- Holds a small air cylinder level above a milled base, by its threaded nose.
- Datum: the cylinder's axis and the shoulder behind its nose.
- Cylinder: nose M10 x 1, 8 mm long, with a nut 5 mm thick and 16 mm across flats.
- Base: flat, 25 mm below the axis, with two M5 threads 14 mm ahead of the shoulder and 15 mm to each side.
- Along the axis, moving parts begin 19 mm ahead of the shoulder and reach 8 mm below it.
- Load: 90 N push and 82 N pull along the axis, at each stroke. A floating joint on the piston rod takes up small errors of line.
- Cleanroom, no coating that can flake.
- One per machine, 60 machines a year.

An angle does this job: an upright for the nose and a foot for the two screws. It is laser-cut from 2.5 mm 304 sheet and folded once, so nothing is machined and nothing needs coating.

The nose sets the thickness. Its 8 mm must pass the sheet and a 5 mm nut, and 2.5 mm leaves 0.5 mm over. Even at the section through the screw holes, which is the weakest, the pull gives 82 N x 24 mm / 34 mm³ = 58 MPa, well under the yield of 304.

The foot points forward, under the piston rod, and is 22 mm long. The width of 44 mm leaves 4 mm of metal outside each M5 hole. The nose hole is 10.2 mm; the floating joint covers that play and the tolerance of the fold.

The part in build123d (millimetres):

```python
"""Cylinder foot."""

from typing import NamedTuple
from build123d import *

UP = Vector(0, 0, 1)
BACK = Vector(0, 1, 0)
LEFT, RIGHT = Vector(-1, 0, 0), Vector(1, 0, 0)
ZERO = Vector(0, 0, 0)
BOTH = (-1, 1)
CUT = Mode.SUBTRACT
CAP = "ISO4762"
SUNK = "ISO10642"
CLEARANCE = {2: 2.4, 2.5: 2.9, 3: 3.4, 4: 4.5, 5: 5.5, 6: 6.6}
COUNTERBORE = {3: 6, 4: 8, 5: 9.5, 6: 11}
WASHER = {3: (3.2, 7, 0.5), 4: (4.3, 9, 0.8), 5: (5.3, 10, 1), 6: (6.4, 12, 1.6)}


class Screws(NamedTuple):
    """A set of like screws. seats: where heads or washers bear; out: the way the heads face; grip: from there to the tapped piece."""

    kind: str
    m: float
    length: float
    out: Vector
    seats: list
    grip: float
    washer: bool = False

    @property
    def lift(self):
        return WASHER[self.m][2] if self.washer else 0


def facing(way, points):
    """A place at each point, with its z along way."""
    return [Location(Plane(Vector(p), x_dir=BACK if abs(way.X) > 0.99 else RIGHT - way * way.X, z_dir=way)) for p in points]


def moved(points, by):
    return [Vector(p) + by for p in points]


PAD_Z = 32
CYLINDER_AT = Vector(-84, 50, 57)
CYLINDER_FOOT_T, CYLINDER_FOOT_W, NOSE_HOLE = 2.5, 44, 10.2
CYLINDER_FOOT_LINE = [(0, 11), (0, PAD_Z - CYLINDER_AT.Z), (22, PAD_Z - CYLINDER_AT.Z)]
CYLINDER_FOOT_SCREWS = Screws(CAP, 5, 12, UP, [(-70, CYLINDER_AT.Y + 15 * s, PAD_Z + CYLINDER_FOOT_T) for s in BOTH], CYLINDER_FOOT_T)


def span(size, middle=0):
    return middle - size / 2, middle + size / 2


def disc(d, z0, z1, mode=Mode.ADD):
    with Locations((0, 0, (z0 + z1) / 2)):
        Cylinder(d / 2, abs(z1 - z0), mode=mode)


def outline(corners, plane=Plane.XY):
    """A sketch through corners (u, v) or (u, v, radius)."""
    clockwise = sum(a[0] * b[1] - a[1] * b[0] for a, b in zip(corners, corners[1:] + corners[:1])) < 0
    with BuildSketch(plane) as sketch:
        Polygon(*[c[:2] for c in (corners[::-1] if clockwise else corners)], align=None)
        for u, v, radius in (c for c in corners if len(c) > 2):
            fillet(sketch.vertices().sort_by_distance((u, v, 0))[0], radius)
    return sketch.sketch


def along_y(corners, ys, mode=Mode.ADD):
    extrude(outline(corners, Plane.XZ.offset(-min(ys))), abs(ys[1] - ys[0]), dir=BACK, mode=mode)


def folded(line, t):
    """The section of a sheet that lies to the left of line, bent at an inner radius of its thickness."""
    points = [Vector(p) for p in line]
    normals = [UP.cross(b - a).normalized() for a, b in zip(points, points[1:])]
    near, far = [], []
    for p, a, b in zip(points, [normals[0], *normals], [*normals, normals[-1]]):
        q, turn = p + (a + b) * t / (1 + a.dot(b)), a.cross(b).Z
        radii = [(), ()] if abs(turn) < 1e-9 else [(2 * t,), (t,)] if turn > 0 else [(t,), (2 * t,)]
        near.append((p.X, p.Y, *radii[0]))
        far.append((q.X, q.Y, *radii[1]))
    return near + far[::-1]


def bore(way, points, d, depth):
    """Flat-bottomed or through holes, from a face that looks along way."""
    with Locations(*facing(way, points)):
        disc(d, -depth, 0, CUT)


def pass_screws(screws, origin, sunk=0):
    """Clearance holes for a set of screws, counterbored up from their seats by sunk."""
    seats = moved(screws.seats, -origin)
    bore(screws.out, seats, CLEARANCE[screws.m], screws.grip)
    if sunk:
        bore(-screws.out, seats, COUNTERBORE[screws.m], sunk)
    if screws.kind == SUNK:
        drill_point = Align.CENTER, Align.CENTER, Align.MAX
        with Locations(*facing(screws.out, seats)):
            Cone(screws.m / 2, 1.12 * screws.m, 0.62 * screws.m, align=drill_point, mode=CUT)


with BuildPart() as foot:
    along_y(folded(CYLINDER_FOOT_LINE, CYLINDER_FOOT_T), span(CYLINDER_FOOT_W))
    bore(LEFT, [ZERO], NOSE_HOLE, CYLINDER_FOOT_T)
    pass_screws(CYLINDER_FOOT_SCREWS, CYLINDER_AT)

result = foot.part
```
